An indoor carrier robot takes 80 kg on its top. Under its 3 mm plastic cap lies the plate that bears this load.

Datum: plate centre, x right, y rear, in mm.
- Four threaded inserts at (±150, ±150) with 14 mm shanks. Each shoulder seats 2 below the plate's top face, inside a sponge washer of 36 outside diameter and 3 thick, which must be squeezed by a third under the cap.
- Worst load at one insert: 380 N down.
- Four posts carry the plate at (±205, -116) and (±205, 100), each with an M8 thread in its top. The cap lies flat on the plate, so nothing may stand proud.
- The cap's M4 screws enter at (±124, ±150) and (±176, ±150).
- Radios below must reach the plastic cap.
- Room inside the cap: 496 x 506, corners R98.
- Weight counts. 150 a year.

The inserts stand up to 74 mm from the nearest post, so the plate works in bending. The worst insert gives 380 N x 74 mm = 28 N m. On a strip 100 mm wide, less the 18 mm countersink at the post, 8 mm of thickness keeps the stress near 30 MPa. Aluminium 6061-T6 carries that easily and takes the cap's M4 threads directly.

It is laser-cut to 488 x 498 mm. Eleven slots of 90 x 50 mm let the radio signals through and remove about 0.9 kg.

Round each 14.5 mm insert hole a pocket of 38 mm diameter is routed 2 mm deep. It seats the shoulder and squeezes the 3 mm washer to 2 mm. The post holes are countersunk for M8, so the cap lies flat.

CAD program (CadQuery, mm):

```python
"""Load plate."""

import cadquery as cq

WIDTH, LENGTH, CORNER = 520, 530, 110
LOAD_T = 8
LOAD_INSET = 16
LOAD_SQUARE = 300
INSERT_THREAD = 14
SEAL_POCKET = (38, 2)
CAP_SCREW_PITCH = 52
CLEAR = {3: 3.4, 4: 4.5, 5: 5.5, 6: 6.6, 8: 9}
SUNK = {size: (CLEAR[size], 2.24 * size) for size in CLEAR}  # diameters for ISO 10642 heads
FRONT_PIVOT_Y = -116
REAR_PIVOT_Y = 100
PILLAR_X = 205


def four(x, y):
    """The four corners of a rectangle about the middle."""
    return [(-x, -y), (x, -y), (-x, y), (x, y)]


def at_pivots(x):
    """Four places, x to both sides of the middle, at the y of the front and rear posts."""
    return [(s * x, y) for y in (FRONT_PIVOT_Y, REAR_PIVOT_Y) for s in (-1, 1)]


def pair(at, dx=0, dy=0):
    return [(at[0] - dx / 2, at[1] - dy / 2), (at[0] + dx / 2, at[1] + dy / 2)]


POSTS = at_pivots(PILLAR_X)
LOAD_POINTS = four(LOAD_SQUARE / 2, LOAD_SQUARE / 2)
CAP_SCREWS = [p for at in LOAD_POINTS for p in pair(at, dx=CAP_SCREW_PITCH)]


def plan(inset):
    """The robot's outline from above, drawn in by inset."""
    return (
        cq.Sketch()
        .rect(WIDTH - 2 * inset, LENGTH - 2 * inset)
        .vertices()
        .fillet(CORNER - inset)
    )


result = (
    cq.Workplane("XY")
    .placeSketch(plan(LOAD_INSET))
    .extrude(LOAD_T)
    .faces(">Z")
    .workplane(origin=(0, 0, LOAD_T))
    .pushPoints(LOAD_POINTS)
    .hole(INSERT_THREAD + 0.5)
    .pushPoints(CAP_SCREWS)
    .hole(4)
    # the radios reach the plastic cap through these
    .pushPoints([(x, y) for x in (-80, 0, 80) for y in (-185, 0, 185)] + [(-160, 0), (160, 0)])
    .slot2D(90, 50, 90)
    .cutThruAll()
    .pushPoints(LOAD_POINTS)
    .hole(*SEAL_POCKET)
    .pushPoints(POSTS)
    .cskHole(*SUNK[8], 90)
)
```
